A toy robot wears a grey accent plate on its white upper chest. Datum: middle of the torso's underside, x sideways, y back, z up.

- It lies on a curved chest. Half width and front face: 31.8 and y -20.5 at z 31; 32.5 and -20.5 at z 41; 30 and -18.8 at z 50.5; 25.2 and -13.2 at z 64.4. These y hold at x ±21; between them the face bulges, up to 1.7 mm further forward at x 0.
- The chest has two locating holes along y at z 43: 2.5 mm round at x -23, and 3.4 wide by 2.5 high at x 23.
- A sensor nose 16 wide and 4.2 high, centred at x 0, z 30.8, must look out freely.
- Stay clear of the raised panels: above z 55.7 in the middle (out to x ±6.8 at z 56.6 and ±7.8 at z 63), and below z 28.3 in the middle (out to x ±7.7), z 26 from x ±10.4 to ±14.5, z 30 at x ±22.6 and z 34.4 at x ±26.6.
- The colour can't wear off, and a child can't pull the plate off with 90 N.
- 100,000 a year.

Paint on the chest would wear, so the plate is a separate ABS moulding in grey. It stands 3 mm proud, enough to read as armour. A solid 3 mm would sink as it cools, so the middle is hollowed from behind to leave 1.5 mm, and the rim stays full as a land for cement. A hollow that ended at z 54 would leave each of the two upper corners about 11 by 8 mm of solid 3 mm, which would sink in plain view. So the hollow runs up into both, from x ±10.5 to ±18 and up to z 60.5, and leaves 1.5 mm there too; that still keeps a land over 2 mm wide round them. The back follows the chest with a 0.04 mm gap for that cement.

The edge starts 1.15 mm above the chest and slopes up to the face, so the step that a fingernail finds is only about 1.15 mm high. Two 2.4 mm pegs locate the plate. One fits the round hole, and the other has sideways room in the slot, so shrinkage between them does no harm. A notch in the lower edge leaves 0.2 mm round the sensor's nose. Whether the cement holds 90 N is to be tested.

The part in FreeCAD (millimetres):

```python
"""Chest plate. Notched in its lower edge for the hood of the gesture sensor."""

import math
import FreeCAD as App
import Part
from FreeCAD import Vector

WALL = 1.5
SEAM = 0.1  # each half shell stops this short of its parting
DRAFT = 1.5
PIN_DRAFT = 0.6
CEMENT = 0.04
CHEST_ROWS = [(11.3, 23.7, -16.4, 15.4, 5.5, 5.5), (21.5, 28.8, -19.2, 18.6, 8.5, 8), (31, 31.8, -20.5, 20.5, 10, 9), (41, 32.5, -20.5, 21, 10, 9),
              (50.5, 30, -18.8, 20.5, 8, 7.5), (64.4, 25.2, -13.2, 16.4, 4, 4.5), (66.7, 21.6, -10.6, 13.6, 3.5, 4)]
PLATE_EDGE = [(0, 55.4), (7.1, 56.3), (8.1, 62.8), (20.6, 63.6), (23.5, 56), (26.3, 48), (29, 40.5), (28.2, 37), (22.3, 30.5), (14.5, 26.3), (9.9, 26.6), (7.9, 28.6), (0, 28.6)]
PLATE_FACE = [(0, 54.7), (7.7, 55.7), (8.8, 62.1), (19.5, 62.8), (21.7, 56), (24, 49.3), (25.7, 44), (24.6, 41), (19.3, 36), (13, 32), (10, 32), (7.9, 32), (0, 32)]
PLATE_T = 3
PLATE_HOLLOW = [(0, 52.5), (10.5, 53.4), (10.5, 60.5), (18, 60.5), (20, 42), (11.5, 34.6), (0, 34.6)]  # runs up into both upper corners, which would sink if solid
PLATE_PEGS = [(way * 23, 43) for way in (-1, 1)]
HOOD_Z = 30.8
HOOD_NOSE = (8, 2.1)


def tan(degrees):
    return math.tan(math.radians(degrees))


def box(a0, a1, b0, b1):
    return [(a0, b0), (a1, b0), (a1, b1), (a0, b1)]


def flipped(outline):
    return [(-x, z) for x, z in outline[::-1]]


def both(half):
    """A symmetric outline from its right half."""
    half = [p for p, q in zip(half, [half[1], *half[:-1]]) if p[0] or p[1] != q[1]]
    return half + [p for p in flipped(half) if p[0]]


def inset(outline, by):
    """An outline with every side moved inward."""
    pairs = list(zip(outline, outline[1:] + outline[:1]))
    turn = math.copysign(1, sum(p[0] * q[1] - q[0] * p[1] for p, q in pairs))
    normals = [Vector(p[1] - q[1], q[0] - p[0], 0).normalize() * turn for p, q in pairs]
    steps = [(m + n) * (by / (1 + m.dot(n))) for m, n in zip(normals[-1:] + normals, normals)]
    return [(p[0] + s.x, p[1] + s.y) for p, s in zip(outline, steps)]


def polygon(points):
    """A closed wire through the points."""
    return Part.Wire([Part.makeLine(p, q) for p, q in zip(points, points[1:] + points[:1])])


def ring(outline, h, r):
    """An outline as a wire at y = h. Its corners are rounded by r."""
    points = [Vector(x, h, z) for x, z in outline]
    corners = []
    for before, p, after in zip(points[-1:] + points, points, points[1:] + points[:1]):
        a, b = (before - p).normalize(), (after - p).normalize()
        half = math.acos(a.dot(b)) / 2
        run = r / math.tan(half)
        corners.append([p + a * run, p + (a + b).normalize() * (r / math.sin(half) - r), p + b * run])
    edges = []
    for corner, following in zip(corners, corners[1:] + corners[:1]):
        edges.append(Part.Arc(*corner).toShape())
        edges.append(Part.makeLine(corner[-1], following[0]))
    return Part.Wire(edges)


def pad(outline, h0, h1, draft, r):
    """An outline extruded along y from h0 to h1, narrowing by the draft."""
    end = inset(outline, abs(h1 - h0) * tan(draft))
    return Part.makeLoft([ring(outline, h0, r), ring(end, h1, r)], True, True)


def flowing(rows):
    """Rows at even steps, on curves that pass through the given ones and never overshoot them."""
    steps = [math.hypot(b[0] - a[0], max(abs(v - u) for u, v in zip(a[1:3], b[1:3]))) for a, b in zip(rows, rows[1:])]
    rates = [[(v - u) / h for u, v in zip(a, b)] for a, b, h in zip(rows, rows[1:], steps)]
    slopes = [rates[0], *([2 * p * q / (p + q) if p * q > 0 else 0 for p, q in zip(a, b)] for a, b in zip(rates, rates[1:])), rates[-1]]
    out, count = [], max(round(sum(steps) / 5), 4)
    for i in range(count + 1):
        s, k = i * sum(steps) / count, 0
        while k < len(steps) - 1 and s > steps[k]:
            s, k = s - steps[k], k + 1
        t, h = s / steps[k], steps[k]
        out.append([(1 + 2 * t) * (1 - t) ** 2 * a + t * (1 - t) ** 2 * h * p + t * t * (3 - 2 * t) * b + t * t * (t - 1) * h * q
                    for a, b, p, q in zip(rows[k], rows[k + 1], slopes[k], slopes[k + 1])])
    return out


def shrunk(grid, wall):
    """A grid of corners (along, across, height) with all its faces moved inward by the wall, or outward if it is negative."""
    last, wide = len(grid) - 1, len(grid[0]) - 1
    faces = [[(b[j + 1] - a[j]).cross(a[j + 1] - b[j]).normalize() for j in range(wide)] for a, b in zip(grid, grid[1:])]
    out = [[] for _ in grid]
    for i, row in enumerate(grid):
        for j, p in enumerate(row):
            held = [(faces[a][b], -wall, 1) for a in (i - 1, i) for b in (j - 1, j) if 0 <= a < last and 0 <= b < wide]
            end = wall if i == 0 else -wall if i == last else None
            held += [(Vector(1, 0, 0), end, 50)] if end else []
            held += [(Vector(0, 0, 1), 0, 50)] if j in (0, wide) else []
            a, b, c = (sum((n * (k * n.dot(e)) for n, _, k in held), e * 0.03) for e in (Vector(1, 0, 0), Vector(0, 1, 0), Vector(0, 0, 1)))
            want = sum((n * (k * by) for n, by, k in held), Vector(0, 0, 0))
            step = Vector(want.dot(b.cross(c)), a.dot(want.cross(c)), a.dot(b.cross(want))) * (1 / a.dot(b.cross(c)))
            out[i].append(Vector(p.x + (end or step.x), p.y + step.y, p.z + step.z if 0 < j < wide else 0))
    return out


def torso_rows(rows):
    return [(z, -half, half, *rest) for z, half, *rest in rows]


def chest(wall, crown=(0.08, 0.04), lean=0.4):
    """Front half of the chest, with its draft. A negative wall puts a layer on it.
    Rows: (along, across from, across to, lowest, highest on the pull, bevel across, bevel on the pull). Only the last but one is a crease.
    crown: sag of bevels and top; lean: of the sides."""
    rows = torso_rows(CHEST_ROWS)
    rows = flowing(rows[:6]) + rows[6:]
    grid = []
    for s, u0, u1, low, high, a, b in rows:
        top = abs(low) - SEAM
        b = min(b, top - 2)
        off = tan(2 * DRAFT) * (top - b) + lean
        corners = [(u0, 0), (u0 + off, top - b), (u0 + off + a, top), (u1 - off - a, top), (u1 - off, top - b), (u1, 0)]
        grid.append([Vector(s, u, h) for u, h in corners])
    grid = shrunk(grid, wall)
    middle, half = (rows[0][0] + rows[-1][0]) / 2, (rows[-1][0] - rows[0][0]) / 2

    def placed(p):
        s = p.x + (middle - p.x) / half * tan(DRAFT) * p.z
        return Vector(p.y, -(SEAM + p.z), s)

    def bezier(*poles):
        curve = Part.BezierCurve()
        curve.setPoles([placed(p) for p in poles])
        return curve.toShape()

    def section(row):
        pulls = [(p + q) * 0.5 + Vector(0, p.z - q.z, q.y - p.y) * (2 * sag) for p, q, sag in zip(row[1:], row[2:], (crown[0], crown[1], crown[0]))]
        sides = [Vector((p.x + q.x) / 2, p.y + way * tan(2 * DRAFT) * (q.z - p.z) / 2, (p.z + q.z) / 2) for p, q, way in ((row[0], row[1], 1), (row[5], row[4], -1))]
        return Part.Wire([bezier(p, m, q) for p, m, q in zip(row, [sides[0], *pulls, sides[1]], row[1:])])

    wires = [section(row) for row in grid]
    faces = Part.makeLoft(wires[:-1], False, False, False, 8).Faces + Part.makeLoft(wires[-2:], False, True).Faces
    chords = [Part.makeLine(placed(row[0]), placed(row[-1])) for row in (grid[0], grid[-1])]
    rim = [edge for face in faces for edge in face.Edges if abs(edge.CenterOfMass.y + SEAM) < 1e-3]
    rim = sorted(rim + chords, key=lambda edge: edge.CenterOfMass.z)
    faces += [Part.Face(Part.Wire(wires[0].Edges + [chords[0]])), Part.Face(Part.Wire(wires[-1].Edges + [chords[1]])), Part.Face(Part.Wire(rim))]
    skin = Part.makeCompound(faces)
    skin.sewShape()
    return Part.Solid(skin.Shells[0])


def hood_way(extra=0.1, draft=0):
    wide, high = (half + extra for half in HOOD_NOSE)
    return pad(box(-wide, wide, HOOD_Z - high, HOOD_Z + high), -19, -28, -draft, 0.3)


def on(outline, high):
    """Points and normals of a layer on the chest."""
    layer = chest(-high)
    hits = []
    for x, z in both(outline):
        line = Part.makeLine(Vector(x, -40, z), Vector(x, 0, z))
        found = [(vertex.Point, face) for face in layer.Faces for vertex in face.section(line).Vertexes]
        point, face = min(found, key=lambda hit: hit[0].y)
        hits.append((point, face.normalAt(*face.Surface.parameter(point))))
    return zip(*hits)


(edge, normals), (face, _) = on(PLATE_EDGE, 1.15), on(PLATE_FACE, PLATE_T)
beyond = [q + (q - p) * 0.25 for p, q in zip(edge, face)]
under = [p + Vector(-math.copysign(n.x, p.x) * 1.6, 3, 0) for p, n in zip(edge, normals)]  # leaves no feather edge at the sides
rings = [[Vector(p.x, -5, p.z) for p in under], under, edge, beyond, [Vector(p.x, -35, p.z) for p in beyond]]

plate = Part.makeLoft([polygon(points) for points in rings], True, True)
plate = plate.common(chest(-PLATE_T))
plate = plate.cut(chest(-CEMENT))
plate = plate.cut(chest(WALL - PLATE_T).common(pad(both(PLATE_HOLLOW), -10, -30, 1, 2)))
plate = plate.cut(hood_way(0.2, PIN_DRAFT))
for x, z in PLATE_PEGS:
    peg = Part.makeCylinder(1.2, 3.7, Vector(x, -21, z), Vector(0, 1, 0))
    tip = Part.makeCone(1.2, 0.9, 0.3, Vector(x, -17.3, z), Vector(0, 1, 0))
    plate = plate.fuse(peg.fuse(tip))

result = plate
Part.show(result)
```
